Each track of our beach rover returns over a pair of idler wheels on a common hub. We need the fixed axle on which that hub turns, 40 a year.

Take the track's middle plane as datum. The hub has two plastic bushes, bored 20.25 mm and 33.5 mm long, centred 117 mm to each side. The axle's ends ride in horizontal slots, 16.3 mm high and 84 mm long, in two 5 mm side plates whose inner faces lie 134 mm to each side. The axle must not turn, nor wander sideways by more than about half a millimetre.

An M8 jack screw at each end, 150 mm from the datum and running fore and aft, sets the belt's tension. At a jammed track in reverse, the belt pulls the hub aft with 3.8 kN. The axle works in sea water and sand, without grease.

The bushes, slots and jacks can all be served by one straight bar. I use 20 mm bright bar of stainless 316: the bushes run on its drawn surface, so only the ends are turned.

It is 320 mm long, which leaves 10 mm beyond each jack's centre line. Flats 16 mm apart keep the ends from turning in the 16.3 mm slots. They start 133.7 mm from the middle, so their shoulders stand 0.3 mm inside each plate and hold the axle sideways.

The M8 threads go right through, parallel to the flats, so the axle itself is the jacks' nut.

Each jack carries 1.9 kN at 33 mm from its bush's centre. That bends the axle with 63 N m, or 32 × 63,000 / (π × 20³) = 80 MPa, against about 205 MPa proof stress. The ends have 1 mm chamfers for threading through the bushes.

The model, in CadQuery:

```python
"""Idler axle."""

import cadquery as cq

FRAME_X = 134
AXLE_D, AXLE_L, AXLE_FLATS, AXLE_SHOULDER = 20, 320, 16, FRAME_X - 0.3
JACK_X = 150


def make_idler_axle():
    axle = cq.Workplane("XY").circle(AXLE_D / 2).extrude(AXLE_L / 2, both=True).faces("|Z").edges().chamfer(1)
    # flats that ride in the take-up slots
    flats = (
        cq.Workplane("YZ")
        .rarray(AXLE_FLATS + AXLE_D, 2 * (AXLE_SHOULDER + AXLE_D), 2, 2)
        .rect(AXLE_D, 2 * AXLE_D)
        .extrude(AXLE_D, both=True)
    )
    holes = (
        cq.Workplane("YZ")
        .pushPoints([(0, end * JACK_X) for end in (1, -1)])
        .circle(8 / 2)
        .extrude(AXLE_D, both=True)
    )
    return axle.cut(flats).cut(holes)


result = make_idler_axle()
```
